A rubber lip seals the turning seam of a robot joint, but rubber running on the housing would drag and wear. A separate ring between the two has to do the sliding.

- On one side: the housing's flat end face, soft milled aluminium, 112 mm inside and 120 mm outside.
- On the other side: a rubber lip touching between 116.4 and 118 mm diameter. It pushes with about 10 N and can follow 0.5 mm of wear.
- Inside: a neck 109 mm across, which must not bind.
- Nothing may stand out past the housing.
- Speed up to 180°/s, dry, with dust and splashes outside.
- The rubber must never reach the housing, even when the ring is worn.
- 1,800 a year.

Dry sliding on soft aluminium at low pressure suits PTFE, in the bearing grade with 15% graphite. A flat washer is all the job needs, so it is cut from sheet.

The load is light. The ring touches the housing from 112 to 119.2 mm, about 1,300 mm², so 10 N gives 0.008 MPa. At 180°/s the rubbing speed is 3.14 × 0.058 = 0.18 m/s.

Wear sets the thickness. The lip can follow 0.5 mm and then stops pressing. At 1 mm thick, half the ring is still there at that point, so rubber never meets the housing.

The bore is 109.4 mm, which leaves 0.2 mm all round the neck. The outside is 119.2 mm, 0.4 mm inside the housing's edge and wide enough to carry the whole lip.

CAD program (build123d, mm):

```python
"""Large slide ring."""

from types import SimpleNamespace
from build123d import *

HEAD = {2: 3.8, 3: 5.5, 4: 7, 5: 8.5, 6: 10}
LARGE = SimpleNamespace(
    name="Large",
    r=60, mouth=16, branch_r=58.5, branch_z=80, branch_face=71, blend=(5.4, 10, 23), seam=33.5, seam_slope=0.44,
    ring=6, shoulder=54.5, light_out=(55.5, 61), light_in=(46.5, 64), crown=66.5, cap_slope=0.16,
    wall=4, link_wall=4.6, flange=8, pilot_r=30, bolt_r=40, coupling_screw=(5, 16), link_screw=(6, 20), dowel=(4, 16),
    socket_r=46, neck_r=54.5, spline_z=15, radial_screw=(5, 10), output_screw=(4, 20), output_screws=16, housing_screw=(4, 25), module_screw=(3, 30),
    gear_r=55, gear_bolt_r=51, spline_r=42.5, spline_bolt_r=38.5, spline=9, pitch_r=31.3, race=(34, 44), race_width=21, hat=3, hat_r=40,
    ledge=7, ledge_hole=4.9, module_pin=(6, 4), post_flats=6, spline_screw=(3, 10), notch_x=32,
    stator_r=42.5, air_gap_r=31.5, stator=30, end_turns=4, coils=18,
    shell_r=46, rear_wall=5, shaft_r=15, bearing_r=21, seal_r=20, brake_r=36, brake_bolt_r=32.5,
    end_r=13, tube_r=10.5, tube_end_r=9.5, tube_bearing_r=13.5, cable_r=7, lead=3, trunk=2.8,
)
SMALL = SimpleNamespace(
    name="Small",
    r=50, mouth=13, branch_r=48, branch_z=64, branch_face=63, blend=(3, 10, 16), seam=29, seam_slope=0.5,
    ring=4.5, shoulder=52, light_out=(40, 62.5), light_in=(32, 63.5), crown=64.5, cap_slope=0.11,
    wall=3.5, link_wall=4, flange=7, pilot_r=21, bolt_r=29, coupling_screw=(4, 12), link_screw=(4, 20), dowel=(3, 12),
    socket_r=36, neck_r=45, spline_z=11.5, radial_screw=(4, 10), output_screw=(3, 16), output_screws=8, housing_screw=(3, 25), module_screw=(3, 25),
    gear_r=40, gear_bolt_r=37, spline_r=30, spline_bolt_r=27, spline=6.5, pitch_r=21.9, race=(24, 31.5), race_width=16.5, hat=2.5, hat_r=29,
    ledge=6, ledge_hole=4, module_pin=(5, 3), post_flats=5.5, spline_screw=(2, 8), notch_x=26,
    stator_r=30, air_gap_r=19.5, stator=26, end_turns=4, coils=12,
    shell_r=33.5, rear_wall=6, shaft_r=12.5, bearing_r=18.5, seal_r=17.5, brake_r=29, brake_bolt_r=24.5,
    end_r=11, tube_r=9, tube_end_r=8.3, tube_bearing_r=11.5, cable_r=6, lead=1.8, trunk=2.2,
)
SLIDE_RING = 1
SOCKET_WALL = 2
PLATE = 3
SHELL_FLANGE = 4
BEARING = 7
SEAL = 4
SPRING = 1.2
BRAKE = 14
FLAT_PLAY = 0.07  # on each flat of a rotor shaft, in the wave generator and in the brake disc
CAM_RECESS = 1.2
CAM_GROOVE = (0.4, 0.7)
POST = 55
SPACER = 6
BOARD = 1.6
FLAT = 0.7
FLANGE_HUB = 7
TUBE_BEARING = 4
CODE_RING = (10.5, 17.5, 1.5)
CHIP = 0.9
READ_GAP = 0.4
BOARD_SHIM, RING_SHIM, RING_HUB = 0.5, 1, (4, 0.6)  # the shims that set the two reading gaps, at mid range; height and floor of the output ring's hub
RIB_DEPTH = 4.4
RIB_PLAY = 0.4
PLUG_Z = 2.5
NOTCH_SOCKETS = (16.5, 1, -11.7, -20.7)  # y of those along the notch: motor, onward power, onward bus, brake
SENSOR_NOTCH = (12, 9)
DOWEL_ANGLE = 15
for J in (LARGE, SMALL):  # the stack, from the output to the cap
    J.bore_r = J.r - J.wall
    J.band_top = J.mouth - SLIDE_RING
    J.radial_z, J.radial_seat = J.ring + HEAD[J.radial_screw[0]] / 2 + 0.1, J.socket_r + SOCKET_WALL
    J.radial_angles = [DOWEL_ANGLE + n * 360 / J.output_screws for n in range(J.output_screws) if n % 4]
    J.output_angles = [DOWEL_ANGLE + (n + 0.5) * 360 / J.output_screws for n in range(J.output_screws)]
    J.race_z = J.spline_z + J.spline
    J.hat_z = J.race_z + 1 + J.race_width
    J.plate_z, J.hat_pilot_r = J.hat_z + J.hat, J.race[1] + 2.5
    J.shell_z = J.plate_z + PLATE
    J.ledge_z = J.shell_z + SHELL_FLANGE
    J.ledge_top = J.ledge_z + J.ledge
    J.stator_z = J.shell_z + 1
    J.core = (J.stator_z + J.end_turns, J.stator_z + J.stator - J.end_turns)
    J.rear_z = J.stator_z + J.stator + 1
    J.brake_z = J.rear_z + J.rear_wall
    J.brake_top = J.brake_z + BRAKE
    J.hub_r, J.hub_top = J.bearing_r + 2.5, J.rear_z + BEARING + SPRING + 1.5
    J.seal_z = J.shell_z - BEARING - 3 - SEAL
    J.shaft_bore_r, J.cam_seat_r, J.magnet_seat_r = J.tube_r + 1, J.shaft_r - 1, J.shaft_r + 1.5
    J.flat_r, J.flat_z = J.shaft_r - 0.5 - FLAT - FLAT_PLAY, J.hub_top + 0.5
    J.nose_z, J.inner_seal_r = J.spline_z - SEAL + 0.6, J.end_r + 4
    J.encoder_board_z = J.brake_top + BOARD_SHIM + SPACER
    J.motor_ring_z, J.output_ring_z = J.encoder_board_z - CHIP - READ_GAP - CODE_RING[2], J.encoder_board_z + BOARD + CHIP + READ_GAP
    J.tube_bearing_z = J.motor_ring_z - 0.3 - TUBE_BEARING
    J.encoder_hub_z, J.encoder_top = J.tube_bearing_z - 3.2, J.output_ring_z + RING_HUB[0]
    J.drive_board_z = J.ledge_top + POST
    J.light_board_z = J.drive_board_z + BOARD + SPACER
    J.tower_z = J.light_board_z + BOARD
    J.board_r = J.bore_r - 3
    J.link_flange, J.head_seat_r = J.flange + 2, J.bolt_r + HEAD[J.link_screw[0]] / 2 + 1
    J.cam_z, J.cam_top, J.cam_flat_r = J.spline_z + 0.7, J.race_z - 0.5, J.end_r + 0.25 - FLAT_PLAY
    J.cam_hub_z, J.cam_groove_r = J.cam_z + CAM_RECESS, J.cam_seat_r - CAM_GROOVE[0]
    J.step_r = J.stator_r - 1.5
    J.tube_seat_r, J.tube_z, J.tube_top = J.tube_r - 0.5, J.ring - FLANGE_HUB + 2, J.encoder_top - RING_HUB[1] - RING_SHIM
    J.rib_r = J.bore_r - RIB_PLAY - RIB_DEPTH
    J.sensor_r, J.sensor_notch_r = J.brake_bolt_r + 2, J.board_r - SENSOR_NOTCH[1]
    J.lamp_bore_r = J.gear_bolt_r - 6
    J.riser_r, J.plug_z = J.shell_r + 4 + J.lead * 5 / 3, J.drive_board_z + BOARD + PLUG_Z
    J.motor_socket, J.branch_power, J.branch_bus, J.brake_socket = [(J.notch_x - 1, y) for y in NOTCH_SOCKETS]


def slide_ring_radii(J):
    return J.r - 0.4, J.neck_r + 0.2


J = LARGE

outer, inner = slide_ring_radii(J)
with BuildPart() as part:
    with BuildSketch():
        Circle(outer)
        Circle(inner, mode=Mode.SUBTRACT)
    extrude(amount=SLIDE_RING)

result = part.part
```
